Two circuit boards hang inside a drone's fuselage between two upright plywood walls, and must drop out downward for service. Design the rail that holds one long edge of a board. One design should serve both sides and both boards: four per aircraft, 1,000 a year.

Take the wall's top edge and inner face as datum. The wall is 3 mm thick. The board is 1.6 mm thick. Its upper face hangs 3.6 mm above the wall's top, and its edge lies 3 mm inboard of the inner face. The two screw holes in that edge are 7 mm inboard and 56 mm apart. Screws are 2.9 x 9.5 mm tapping screws, driven from below.

A reinforcing plate stands on the wall's inner face, 33 mm from the midpoint between the holes, at one end or the other. Allow 0.1 kg for a board with its plugs. At 3.8 g that is about 2 N on each rail. The power plugs are pulled off the board from below: allow 50 N, all of it at one screw.

In flight the rail has only 2 N to carry, and its main work is to put two screw bosses in the right place and keep out of the board's way. I sinter it in PA12, which allows the overhanging bosses without a tool.

An L-section sits on the wall. A 2 mm cap covers the full 3 mm top edge, and a lip 6 mm deep lies against the inner face, so both faces take glue. The lip is 2.7 mm thick, which leaves 0.3 mm beside the board as it drops out.

Two bosses reach inboard above the board, 6.4 mm wide and 9 mm tall. The board is pulled up against them. The screw enters 9.5 - 1.6 = 7.9 mm, so it doesn't break through. The 2.3 mm pilot has a small lead-in.

Each boss stands on a post beside the board's edge, 6.4 mm wide. A post that ended at the wall's inner face would be only 2.7 mm thick, and that is too weak for the pull of a plug. 50 N at the screw, 5.65 mm from such a post's middle, makes 283 N mm. Over 6.4 x 2.7²/6 = 7.8 mm³ that is 36 MPa, and sintered PA12 breaks at about 45. So the post and the lowest 4 mm of the boss reach out over the wall's full 3 mm. The post is 5.7 mm thick and its middle lies 7.15 mm from the screw. That makes 358 N mm over 6.4 x 5.7²/6 = 34.7 mm³, or about 10 MPa.

The rail is 66 mm long and symmetrical about its middle. Either end can butt against the reinforcing plate, which places it, and one piece fits all four positions.

The model, in FreeCAD:

```python
"""Board rail. Sits on the wall's top edge, against the reinforcing plate; the board hangs under its two bosses.

The origin lies midway between the two walls, 33 mm inboard of the inner face, 18 mm below the wall's top edge
and level with the midpoint between the holes. x points to the wall, y along it, z up.
"""

import FreeCAD as App
import Part
from FreeCAD import Vector

FIT = 0.3
PLY = 3
SIDE_X = 33
SIDE_TOP = 18
BOARD_WIDTH, BOARD_THICK, BOARD_Z, BOARD_HOLES = 60, 1.6, 20, (52, 56)  # the boards hang with their parts and sockets down
BOARD_WAY = BOARD_WIDTH + 2 * FIT  # the boards come out downward, between the rails


def about(middle, size):
    return middle - size / 2, middle + size / 2


def brick(x, y, z):
    """A block between two values on each axis."""
    return Part.makeBox(x[1] - x[0], y[1] - y[0], z[1] - z[0], Vector(x[0], y[0], z[0]))


def rod(start, end, d):
    """A round boss or hole from one point to another."""
    way = end - start
    return Part.makeCylinder(d / 2, way.Length, start, way)


def bore(part, mouth, end, d, lead=0.5):
    """A hole with a lead-in at its mouth."""
    part = part.cut(rod(mouth, end, d))
    return part.cut(Part.makeCone(d / 2 + lead, d / 2, lead, mouth, end - mouth))


x, seat, boss, span = BOARD_HOLES[0] / 2, BOARD_Z + BOARD_THICK, (6.4, 9), about(0, BOARD_HOLES[1] + 10)
rail = brick((BOARD_WAY / 2, SIDE_X), span, (SIDE_TOP - 6, SIDE_TOP))
rail = rail.fuse(brick((BOARD_WAY / 2, SIDE_X + PLY), span, (SIDE_TOP, BOARD_Z)))
for y in about(0, BOARD_HOLES[1]):
    mouth, end = Vector(x, y, seat), Vector(x, y, seat + boss[1])
    rail = rail.multiFuse([
        brick((BOARD_WAY / 2, SIDE_X + PLY), about(y, boss[0]), (BOARD_Z, seat + 4)),  # the post and the boss's foot reach out over the wall
        brick((x, SIDE_X), about(y, boss[0]), (seat, seat + boss[1])),
        rod(mouth, end, boss[0]),
    ]).removeSplitter()
    rail = bore(rail, mouth, end, 2.3, 0.3)

result = rail.removeSplitter()
Part.show(result)
```
